- Passes a thumb's push through a quadcopter's shell to the power switch on the board below.
- Datum: top of the switch's stem, z = 0, on the stem's axis.
- Switch: stem 3.5 mm across; the switch's body begins 3.6 mm below the datum. Travel 0.25 mm at 1.6 N.
- Shell: round guide hole, 6.5 mm across, with its lower end at z = -0.9. The outer surface is at z = 3.0 on the axis and falls about 23° towards the tail.
- The button is laid on the switch before the shell is lowered over it. It must not drop out when the craft is upside down, and should lie about flush.
- 60,000 a year; dry use.

Nothing needs to fasten this piece: the stem can locate it and the shell can keep it in. It is one ABS moulding.

A 3.8 mm bore drops over the stem with 0.15 mm of play a side and a 0.3 mm lead-in. The bore ends at the datum, so the push goes straight onto the stem's top. The body is 6 mm across, which leaves 1.1 mm of wall round the bore and 0.25 mm a side in the guide.

A flange 7.6 mm across cannot pass the 6.5 mm hole. It lies 0.5 mm below the guide, so the shell never presses the switch. The lower end is at z = -2.6, 1 mm above the switch's body, four times the travel.

The top is at z = 2.6, which is 0.4 mm below the shell on the axis. The slope leaves its rear edge slightly proud for the thumb, and that edge is rounded by 0.6 mm.

CAD program (CadQuery, mm):

```python
"""Power button. z = 0 on the top of the key's stem."""

import cadquery as cq

SMALL_WALL = 1.2
PLAY = 0.15  # a side, between mouldings that move
BOARD_Z = 57.2
BOARD_T = 1
BOARD_TOP = BOARD_Z + BOARD_T
KEY_H = 7
KEY_STEM_D = 3.5
BUTTON_D = 6
BUTTON_FLANGE_D = 7.6
BUTTON_TOP = 67.8

top = BUTTON_TOP - BOARD_TOP - KEY_H

button = (
    cq.Workplane("XZ")
    .polyline([(0, -2.6), (BUTTON_D / 2, -2.6), (BUTTON_D / 2 - 0.08, top), (0, top)])
    .close()
    .revolve(360, (0, 0), (0, 1))
    .edges(">Z")
    .fillet(0.6)
)
flange = cq.Workplane("XY", origin=(0, 0, -2.6)).circle(BUTTON_FLANGE_D / 2).extrude(SMALL_WALL)
stem = cq.Workplane("XY").circle(KEY_STEM_D / 2 + PLAY).extrude(-3)

result = (
    button.union(flange)
    .cut(stem)
    .faces("<Z")
    .edges(cq.selectors.RadiusNthSelector(0))
    .chamfer(0.3)
)
```
